Please design the hull-side lid of a greased gear case that rocks on a pivot and drives two wheels. Origin: pivot, x along, y up, mm.

- Its gear face seals on a gasket 7 mm from the hull's side plate, which it must not touch.
- Pivot stub: 10 mm, pressed in, with a 15 mm head, 1.5 mm thick, on the gear side. The pivot bearing's inner ring, 1 mm off the lid's hull face, seats on 13.5 mm. An M8 nut on the stub's far end clamps the lid against that ring.
- Axle bearings, 6 x 13 x 5, sealed, at (±57.5, -43.3).
- Fixed 4 mm gear pins at (±18.6, -18.7) and (±38.9, -31.6) reach 5.6 mm past the lid's gear face and need their free ends held.
- A pressed 4 mm stop pin with a 6 mm head, 1 mm thick, at (25.6, -4.5), or mirrored on the other hand.
- The case is tapped M3 at (0, 16.8), (±22, -54) and (±72.1, -48.6).

A landing brings 11.3 N m to the stub, 130 N to an axle bearing and 715 N to the stop pin. Twenty a year, in both hands.

Shafts, pins and stub must line up, so I mill the lid from 6061 and cut every seat from the gear side in one set-up.

It is 6 mm thick: 5 for the axle bearing and a 1 mm lip behind it. That leaves 1 mm to the side plate, so the five M3 screws are countersunk into the hull face. A 13.5 mm boss, 1 mm high, reaches across the gap and touches only the pivot's inner ring.

The bearing seats have 0.01 mm of play, and the gear-pin holes are 4.03 mm. The lid therefore slides on over them and can be lifted off again, while the pins locate it. The stub's head sinks into a 1.7 mm recess, clear of the gears.

I drill the stop-pin hole on both sides, so one part serves both hands; a short pin plugs the spare one. Pockets 4.8 mm deep beside the gears leave a 1.2 mm skin and save weight.

CAD program (build123d, mm):

```python
"""Cover."""

from itertools import pairwise
from math import acos, atan2, cos, degrees, hypot, radians, sin, tan
from build123d import *

PITCH = {2: 0.4, 2.5: 0.45, 3: 0.5, 4: 0.7, 8: 1.25}
CLEAR = {2: 2.4, 2.5: 2.9, 3: 3.4}
SUNK = {2.5: 5.6, 3: 6.72}  # ISO 10642 heads
LEAD_IN = 0.3
SLIDE_FIT = 0.01  # play of an H7 seat or a g6 journal: one ring of each bearing slides, so that nothing is pressed through the balls
AXLE_SPAN = 115
MODULE = 1
PINION_TEETH = 20
IDLER_TEETH = 24
SHAFT_DROP = 7
FIRST_MESH = MODULE * (PINION_TEETH + IDLER_TEETH) / 2
LEG = 2 * FIRST_MESH + MODULE * IDLER_TEETH
LEG_ANGLE = degrees(acos(AXLE_SPAN / 2 / LEG))


def on_leg(side, distance):
    return side * distance * cos(radians(LEG_ANGLE)), -SHAFT_DROP - distance * sin(radians(LEG_ANGLE))


def turned_by(point, angle):
    c, s = cos(radians(angle)), sin(radians(angle))
    return point[0] * c - point[1] * s, point[0] * s + point[1] * c


def mirrored(*points):
    return [(side * x, y) for x, y in points for side in (-1, 1)]


IDLERS = [on_leg(side, d) for side in (-1, 1) for d in (FIRST_MESH, LEG - FIRST_MESH)]
AXLES = [on_leg(side, LEG) for side in (-1, 1)]
BOGIE_GAP = 1
COVER_T = 6
CROWN_R = 21
END_R = 15
LUG_R, LUG_REACH, LUG_ANGLE = 4.2, 15.5, -20
INSIDE_R = 3.3  # inside corners
LUG_AT = tuple(a + b for a, b in zip(AXLES[1], turned_by((LUG_REACH, 0), LUG_ANGLE)))
COVER_SCREWS = [(0, 16.8), *mirrored((22, -54), LUG_AT)]
RELIEFS = [  # as circles (x, y, r)
    [(-42, -45.5, 3.3), (42, -45.5, 3.3), (0, -17.5, 3.3)], [(-14, -52, 3.3), (14, -52, 3.3), (0, -40, 3.3)],
    *[[(side * 32, -15.5, 6), (side * 51.5, -28, 3.3)] for side in (-1, 1)],
    *[[(side * 30, -52, 3.3), (side * 43.5, -52, 3.3), (side * 38, -43, 3.3)][::side] for side in (-1, 1)],
]
RELIEF_DEPTH = 4.8
AXLE_BEARING = (6, 13, 5)
SEAL_D = 10
IDLER_PIN_FREE = 4.03
PIVOT_BEARING = (10, 22, 6)  # 6900
STUB_SEAT = 1.7
PIVOT_BOSS_D = 13.5
STUB_SEAT_D = 15.5
STOP_R = 26
STOP_ANGLE = -10
STOP_HOLE = 3.98
STOP_SEAT = (6.4, 1.1)
STOP_AT = turned_by((STOP_R, 0), STOP_ANGLE)


def band(*circles):
    """The face inside a band laid anticlockwise round circles (x, y, r); a negative r is a hollow, 0 a corner."""
    normals = []
    for (x0, y0, r0), (x1, y1, r1) in zip(circles, circles[1:] + circles[:1]):
        lean = max(-1, min(1, round((r0 - r1) / hypot(x1 - x0, y1 - y0), 12)))
        normals.append(degrees(atan2(y1 - y0, x1 - x0) - acos(lean)))

    def on(circle, angle):
        return Vector(circle[:2]) + Vector(turned_by((circle[2], 0), angle))

    edges = []
    for k, circle in enumerate(circles):
        start, end = normals[k - 1], normals[k]
        sweep = (end - start) % 360 if circle[2] > 0 else -((start - end) % 360)
        if circle[2]:
            edges.append(Edge.make_three_point_arc(on(circle, start), on(circle, start + sweep / 2), on(circle, end)))
        here, there = on(circle, end), on(circles[(k + 1) % len(circles)], end)
        if (there - here).length > 1e-4:
            edges.append(Edge.make_line(here, there))
    return Face(Wire(edges))


def section(outline):
    """The half section of a turned outline, to be revolved about z."""
    return Face(Wire.make_polygon([(d / 2, 0, z) for d, z in outline]))


class Bore(BasePartObject):
    """A hole down from the current location, in stages of (diameter, depth)."""

    def __init__(self, *stages, lead=0.0, point=False):
        outline, top = [(0, 0), (stages[0][0] + 2 * lead, 0)], -lead
        for d, depth in stages:
            outline += [(d, top), (d, -depth)]
            top = -depth
        outline.append((0, top - point * stages[-1][0] / 2 / tan(radians(59))))
        super().__init__(Solid.revolve(section(dict.fromkeys(outline)), 360, Axis.Z), mode=Mode.SUBTRACT)


def sliding_seat(bearing):
    return bearing[1] + SLIDE_FIT, bearing[2]


class Countersunk(Bore):
    """A clearance hole for an ISO 10642 screw."""

    def __init__(self, thread, depth):
        super().__init__((CLEAR[thread], depth), lead=(SUNK[thread] - CLEAR[thread]) / 2)


def underside(z=0):
    """A plane that looks down and keeps y but reverses x as seen from above, for mirror-symmetric patterns."""
    return Plane((0, 0, z), x_dir=(-1, 0, 0), z_dir=(0, 0, -1))


HANGING = (Align.CENTER, Align.CENTER, Align.MAX)


def bogie_triangle(inset=0):
    return band(*[(x, y, END_R - inset) for x, y in AXLES], (0, 0, CROWN_R - inset))


def bogie_sketch():
    with BuildSketch() as sketch:
        add(bogie_triangle())
        with Locations(mirrored(LUG_AT)):
            Circle(LUG_R)
        fillet([v for v in sketch.vertices() if abs(hypot(abs(v.X) - LUG_AT[0], v.Y - LUG_AT[1]) - LUG_R) < 0.01], INSIDE_R)
    return sketch.sketch


def relief_sketch():
    """Lightening pockets beside the gear trains."""
    with BuildSketch() as sketch:
        add([band(*circles) for circles in RELIEFS])
    return sketch.sketch


def way(frame, direction=(0, 0, 1)):
    return [round(v, 6) for v in (frame * Pos(direction)).position - frame.position]


cables = []


def cable(d, colour, through):
    cables.append({"d": d, "finish": f"{colour} rubber", "through": through})


def laid(d, *stretches, aside=(0, 0, 0)):
    """A stretch in straights and bends of three diameters, along corners as (body, frame, corners); aside is a wire's place in its bundle."""
    corners = [(body, (frame * Pos(at)).position) for body, frame, points in stretches for at in points]
    headings = [(there - here).normalized() for (_, here), (_, there) in pairwise(corners)]
    aside = Vector(way(stretches[0][1], aside))
    radius, through = 3 * d + aside.length, [[corners[0][0], corners[0][1] + aside, headings[0]]]
    for (body, corner), (before, after) in zip(corners[1:], pairwise(headings)):
        angle = before.get_angle(after)
        reach = radius * tan(radians(angle / 2))
        through.append([body, corner - before * reach + aside, before])
        aside = aside.rotate(Axis((0, 0, 0), before.cross(after)), angle)
        through.append([body, corner + after * reach + aside, after])
    return through + [[corners[-1][0], corners[-1][1] + aside, headings[-1]]]


def lead(d, colour, *stretches, start=()):
    cable(d, colour, [*start, *laid(d, *stretches)])


def thread(d, start, end, male=False, pitch=None):
    return {"male": male, "d": d, "pitch": pitch or PITCH[d], "from": start, "to": end}


with BuildPart() as cover:  # z = 0 faces the hull
    extrude(bogie_sketch(), COVER_T)
    Cylinder(PIVOT_BOSS_D / 2, BOGIE_GAP, align=HANGING)
    extrude(Pos(Z=COVER_T) * relief_sketch(), -RELIEF_DEPTH, mode=Mode.SUBTRACT)
    with Locations(Plane.XY.offset(COVER_T)):
        Bore((STUB_SEAT_D, STUB_SEAT), (PIVOT_BEARING[0], COVER_T + BOGIE_GAP), lead=LEAD_IN)
        with Locations(AXLES):
            Bore(sliding_seat(AXLE_BEARING), (SEAL_D, COVER_T), lead=LEAD_IN)
        with Locations(IDLERS):
            Bore((IDLER_PIN_FREE, COVER_T), lead=LEAD_IN)
        with Locations(mirrored(STOP_AT)):
            Bore(STOP_SEAT)
        with Locations([(x, y, -STOP_SEAT[1]) for x, y in mirrored(STOP_AT)]):
            Bore((STOP_HOLE, COVER_T), lead=LEAD_IN)
    with Locations(underside()), Locations(COVER_SCREWS):
        Countersunk(3, COVER_T)

result = cover.part
```
